The first segment of a prosthetic little finger is split along its mid-plane. Design the half on the thumb's side; 100 a year. Datum: knuckle axle and mid-plane.
- Knuckle: a flanged bush, 4.5 mm across, 3 mm long, flange 7.5 x 0.75 mm. Posts stand 6.2 mm from the mid-plane, within 13.3 mm of the axle. Between the two halves a lug, 4.7 mm wide, holds the axle.
- Drive: a 1.5 mm link on the mid-plane pulls a hardened 2 x 8 mm pin, 6.6 mm in front of the axle and 4.5 mm up. At worst 1,410 N, shared by both halves. The link is slotted, so that a push can fold the finger: its nose then slides up to 8.1 mm past the pin.
- A 1.5 mm coupling rod runs on the mid-plane from a pin in the lug, 5.1 mm from the axle, to one in the fingertip, 5 mm from the end joint.
- End joint, 35 mm up: a 5.2 mm tongue on a 3 mm shoulder that ends 4.45 mm from the mid-plane, then M2.
- A spring coil, 11.4 mm inside, surrounds that joint. Its leg needs a rest 13 mm below and 3 mm in front.
- The other half has 1.7 mm holes 5.4 mm behind, 22 mm up, and 4.5 mm in front, 16.25 mm up.
- A rubber pad, 9.4 x 12 mm, sits 6.3 mm in front, from 10 mm up.
- Keep within 8.5 mm of the mid-plane. Keep it light.

The drive pin decides the strength: 705 N fall on this half. A boss carries the pin to 0.85 mm from the mid-plane, 0.1 mm from the link, which keeps the pin's bending arm short. The pin shears at 225 MPa. It also bends: the hole has a 0.3 mm lead-in and grips from 1.15 mm on, and half the link's pull acts 0.375 mm from the mid-plane. If the hole's first 1 mm takes the load, the arm is 1.15 + 0.5 - 0.375 = 1.28 mm, and the pin bends at about 1,150 MPa. Hardened steel of some 1,800 MPa bears that. The pin presses on the hole with 124 MPa over its 2.85 mm, or 353 MPa if only that first 1 mm bears. Both suit 7075 aluminium, which yields at about 500 MPa.

The half is milled from outside, then from the mid-plane, where a cutter reaches the hollow. Inner corners are drawn sharp where the spring's rib meets a screw boss, and where the knuckle's block meets the back wall and, beside the pad, the front wall. A 2 mm cutter leaves 1 mm radii there, which touch nothing. The side wall is 1.8 mm thick, and the front and back walls 1.2 mm.

Near the knuckle the segment narrows to 6 mm from the mid-plane and passes between the posts. Beyond 13.3 mm it widens to 7.75 mm. The bush sits in a reamed bore with its flange sunk, 0.1 mm proud.

At the end joint a boss of 5 mm radius carries the spring's coil, seats the screw's shoulder and holds 3.3 mm of M2 thread. A rib with a round nose is the rest for the spring's leg. Two M1.6 threads in wall bosses take the screws from the other half.

The model, in CadQuery:

```python
"""Little finger inner half."""

import math
import cadquery as cq

LONG_LINK, SHORT_LINK = 39, 35
OPEN_LEAN = -8
FINGER_HALF, FINGER_WALL, FINGER_BACK, FINGER_ROUND = 7.75, 1.8, 7.5, 1.5
HUB_HALF, HUB_GAP, HUB_R, HOLLOW_FROM = 6, 2.7, 4.8, 15.5
SHOULDER_GAP, CRANK_GAP, CRANK_BOSS_R = 2.5, 0.85, 2.4  # bosses hold the crank pin close to the link, so that it bends less
HUB_TOP = {LONG_LINK: 20, SHORT_LINK: 18}
POST_SWEEP = 13.3  # inside this radius the finger is narrow, and runs between the posts
EAR_R = 7
AXLE_D = 3
PIN_D = 2
BUSH_D = 4.5
BUSH_FLANGE_D = 7.5
BUSH_FLANGE_T = 0.75
BUSH_PROUD = 0.1
CRANK_R, CRANK_ANGLE, CRANK_PIN = 8, 138 - OPEN_LEAN, 8  # pin of the drive link
RUN = 0.04
FINGER_SCREWS = {LONG_LINK: [(5.4, 18.5), (-4.5, 20), (5.4, 26)], SHORT_LINK: [(5.4, 22), (-4.5, 16.25)]}
FINGER_BOSS_R, FINGER_SKIN = 1.75, 1.2
JOINT_BOSS_R = 5
JOINT_HEAD_SEAT = 6.55
JOINT_SHOULDER = 11
PAD_SEAT = 6.3
PAD_FROM = 10
PAD_LENGTH = 12
PAD_HALF = 4.7
NOTCH_HALF = 1
WALL_NOTCH = 1.8
SPRING_WIRE = 0.6
SPRING_R = 6
SPRING_LEG_ANGLE, SPRING_RIB, RIB_R = -40, 12, 0.8  # where each long leg leaves its coil, and how far along it a rib bears
LUG_EYE = 3.3
PITCH = {1.6: 0.35, 2: 0.4, 2.5: 0.45, 3: 0.5, 4: 0.7}


def polar(r, angle, about=(0, 0)):
    return about[0] + r * math.cos(math.radians(angle)), about[1] + r * math.sin(math.radians(angle))


def bearing_of(p, about=(0, 0)):
    return math.degrees(math.atan2(p[1] - about[1], p[0] - about[0]))


def turned(p, angle, about=(0, 0)):
    return polar(math.hypot(*p), bearing_of(p) + angle, about)


def disc(y, z, r, start, end):
    return cq.Workplane("YZ", origin=(start, 0, 0)).moveTo(y, z).circle(r).extrude(end - start)


def belt(wheels, start, end):
    """The slab inside a belt laid counter-clockwise round wheels (y, z, r), from start to end along x; a negative r presses it in, no r is a corner."""
    wheels = [((w[0], w[1]), w[2] if len(w) > 2 else 0) for w in wheels]
    runs = []
    for (a, ra), (b, rb) in zip(wheels, wheels[1:] + wheels[:1]):
        way = bearing_of(b, a) - math.degrees(math.asin(max(-1, min(1, (rb - ra) / math.dist(a, b)))))
        runs.append((polar(ra, way - 90, a), polar(rb, way - 90, b)))
    sketch = cq.Workplane("YZ", origin=(start, 0, 0)).moveTo(*runs[0][0])
    for (p, q), following in zip(runs, runs[1:] + runs[:1]):
        if math.dist(p, q) > 1e-5:
            sketch = sketch.lineTo(*q)
        if math.dist(q, following[0]) > 1e-5:
            sketch = sketch.tangentArcPoint(following[0], relative=False)
    return sketch.close().extrude(end - start)


def outline(corners, start, end):
    """The slab inside corners (y, z) or (y, z, radius), from start to end along x."""
    points = [cq.Vector(c[0], c[1]) for c in corners]
    if sum(a.cross(b).z for a, b in zip(points, points[1:] + points[:1])) < 0:
        return outline(corners[::-1], start, end)
    wheels = []
    for k, corner in enumerate(corners):
        r = corner[2] if len(corner) > 2 else 0
        u = (points[k - 1] - points[k]).normalized()
        v = (points[(k + 1) % len(points)] - points[k]).normalized()
        centre = points[k] + (u + v) * (r / u.cross(v).Length) if r else points[k]
        wheels.append((centre.x, centre.y, math.copysign(r, v.cross(u).z)))
    return belt(wheels, start, end)


def box(y0, y1, z0, z1, start, end, r=0):
    return outline([(y0, z0, r), (y1, z0, r), (y1, z1, r), (y0, z1, r)], start, end)


LEAD_IN, DRILL_POINT, TAP_RUN_OUT = 0.3, 140, 2.5


def bore_profile(kind, d, depth, through):
    """Points (depth, radius) from the mouth of a bore to its end."""
    r, point = d / 2, math.tan(math.radians(90 - DRILL_POINT / 2))
    mouth = [(0, r + LEAD_IN), (LEAD_IN, r)] if kind == "ream" else [(0, r)]
    if through or kind == "seat":
        return [*mouth, (depth, r), (depth, 0)]
    if kind == "tap":
        pitch = PITCH[d]
        core, end = r - pitch / 2, depth + TAP_RUN_OUT * pitch
        return [*mouth, (depth, r), (depth, core), (end, core), (end + core * point, 0)]
    return [*mouth, (depth, r), (depth + r * point, 0)]


def bore(kind, d, at, way, depth, through=False):
    """The tool for a bore that starts at a point and runs along x, up (way 1) or down (way -1)."""
    place = cq.Plane(origin=at, xDir=(way, 0, 0), normal=(0, 0, 1))
    profile = [(0, 0), *bore_profile(kind, d, depth, through)]
    return cq.Workplane(place).polyline(profile).close().revolve(360, (0, 0), (1, 0))


CRANK = polar(CRANK_R, CRANK_ANGLE)
SPRING_REST = turned((SPRING_R, -SPRING_RIB), SPRING_LEG_ANGLE)


def bush_bores(x, wall):
    """The seat of a flanged bush, and the recess of its flange."""
    recess = BUSH_FLANGE_T - BUSH_PROUD
    return [
        bore("seat", BUSH_FLANGE_D + 0.1, (x, 0, 0), -1, recess),
        bore("ream", BUSH_D, (x - recess, 0, 0), -1, wall - recess, True),
    ]


def finger_half_holes(length):
    """The half toward the thumb, with the threads. Axle, crank pin and joint screw line the two halves up."""
    return [
        *bush_bores(HUB_HALF, HUB_HALF - SHOULDER_GAP),
        bore("ream", PIN_D + RUN, (CRANK_GAP, *CRANK), 1, CRANK_PIN / 2 + 0.1 - CRANK_GAP),
        bore("seat", AXLE_D, (HUB_GAP, 0, length), 1, JOINT_SHOULDER - JOINT_HEAD_SEAT - HUB_GAP),
        bore("tap", 2, (HUB_GAP, 0, length), 1, FINGER_HALF - HUB_GAP, True),
        *[bore("tap", 1.6, (0, y, z), 1, 4.4) for y, z in FINGER_SCREWS[length]],
    ]


def finger_wall(y, start, end, screws):
    """The back or front wall of a finger half, with a boss for each screw."""
    inward = -math.copysign(1, y)
    inner = y + inward * FINGER_SKIN
    corners = [(y, end), (y, start), (inner, start)]
    for centre, z in screws:
        nose = centre + inward * FINGER_BOSS_R
        r = min(1.55, abs(nose - inner) - 1.05)
        corners += [(inner, z - FINGER_BOSS_R, 1.05), (nose, z - FINGER_BOSS_R, r), (nose, z + FINGER_BOSS_R, r), (inner, z + FINGER_BOSS_R, 1.05)]
    return outline([*corners, (inner, end)], 0, HUB_HALF)


length = SHORT_LINK

inner, waist = FINGER_HALF - FINGER_WALL, FINGER_BACK - EAR_R
upper = [(waist, length - 9, EAR_R), (0, length, EAR_R), (-waist, length - 9, EAR_R)]
shell = belt([(0, 0, -POST_SWEEP), (FINGER_BACK - 2, 14.3, 2), *upper, (2 - FINGER_BACK, 14.3, 2)], inner, FINGER_HALF)
hub = belt(
    [(0, 0, HUB_R), (FINGER_BACK - 4, 11, 4), (FINGER_BACK, HUB_TOP[length]), (-FINGER_BACK, HUB_TOP[length]), (-FINGER_BACK - 3, 9.6, -3), (*CRANK, CRANK_BOSS_R)],
    HUB_GAP,
    HUB_HALF,
)
hollow = box(-2.5, 3.5, HOLLOW_FROM, length, HUB_GAP, HUB_HALF, 2)
recess = box(-12, -PAD_SEAT, PAD_FROM - 0.2, length, 0, PAD_HALF + 0.2, 1.1)
back = finger_wall(FINGER_BACK, HOLLOW_FROM - 1, length - 9, [p for p in FINGER_SCREWS[length] if p[0] > 0])
front = finger_wall(-PAD_SEAT, PAD_FROM, PAD_FROM + PAD_LENGTH + 1.5, [p for p in FINGER_SCREWS[length] if p[0] < 0])
nose = polar(SPRING_WIRE / 2 + RIB_R, SPRING_LEG_ANGLE, (SPRING_REST[0], length + SPRING_REST[1]))
rib = belt([(*nose, RIB_R), (FINGER_BACK - 2, nose[1], RIB_R)], 1.1, HUB_HALF)

half = (
    shell.faces(">X").edges().fillet(FINGER_ROUND)
    .union(hub.cut(hollow))
    .union(belt([(0, 0, LUG_EYE), (*CRANK, CRANK_BOSS_R)], SHOULDER_GAP, HUB_GAP))
    .union(disc(*CRANK, CRANK_BOSS_R, CRANK_GAP, SHOULDER_GAP))
    .cut(recess)
    .cut(box(-2.5, 3.5, 5.5, HOLLOW_FROM - 1.5, 0, PAD_HALF + 0.2, 2))  # lightens it
    .union(back)
    .union(front)
    .cut(box(-FINGER_BACK, 0, PAD_FROM, PAD_FROM + WALL_NOTCH, 0, NOTCH_HALF))
    .union(rib)  # rest of the return spring
    .union(disc(0, length, JOINT_BOSS_R, HUB_GAP, HUB_HALF))
)
for hole in finger_half_holes(length):
    half = half.cut(hole)

result = half
```
